Two of these hold the flat springs of a pocket knife and tie its frame together; we need 40,000 a year.

Measure from the outer face of the lower frame plate, z = 0. The plates fill z = 0 to 0.5 and 2.8 to 3.3 mm. Two springs, 1.15 mm thick each, fill the space between. All have 2.0 mm holes, and the springs should sit snugly. On the upper plate lies a ring, 3.2 mm across and 0.5 mm thick, whose 2.0 mm hole opens at 90 degrees to 2.5 mm at its outer face.

Both springs push the same way, with up to 355 N each. Covers go over both ends. Their pockets are 3.7 mm across and 0.7 mm deep, and nothing may touch the bottom. The frame must never loosen, and it lives in a damp pocket.

Bending decides this pin. The springs' 710 N is spread over 2.3 mm, between plates whose middles are 2.8 mm apart. That makes 293 N mm, or about 385 MPa in a 1.98 mm shank. Annealed stainless would bend, and heading hardens only the head, not the shank. So the pin is cold headed from 304 wire that is bought drawn to quarter hard, with a yield of at least 500 MPa: 1.3 times the stress, and still soft enough to head and flare.

Heading also makes the lower end in one blow: a flat head 3.2 mm across and 0.5 mm high, which leaves 0.2 mm to the bottom of the pocket. The shank is ground to 1.98 mm, so the springs have only 0.02 mm of play.

The pin goes in straight from below. Its upper end is then flared at 45 degrees to 2.5 mm, filling the ring's countersink flush at z = 3.8 mm. The ring spreads the clamping over the thin plate, and no screw is there to work loose.

The part in FreeCAD (millimetres):

```python
"""Spring pin."""

import FreeCAD as App
import Part
from FreeCAD import Vector

SPRING_T = 1.15
LINER_T = 0.5
BACK = SPRING_T + LINER_T  # from the middle of the handle to the back of a scale
SPRING_PIN_D = 1.98
COLLAR_D = 3.2
COLLAR_H = 0.5
FLARE_D = 2.5
diameter = SPRING_PIN_D

r, top = diameter / 2, 2 * BACK + COLLAR_H
flare_h = FLARE_D / 2 - r

collar = Part.makeCylinder(COLLAR_D / 2, COLLAR_H, Vector(0, 0, -COLLAR_H))
shank = Part.makeCylinder(r, top - flare_h)
flare = Part.makeCone(r, FLARE_D / 2, flare_h, Vector(0, 0, top - flare_h))
pin = collar.multiFuse([shank, flare]).removeSplitter()

result = pin
Part.show(result)
```
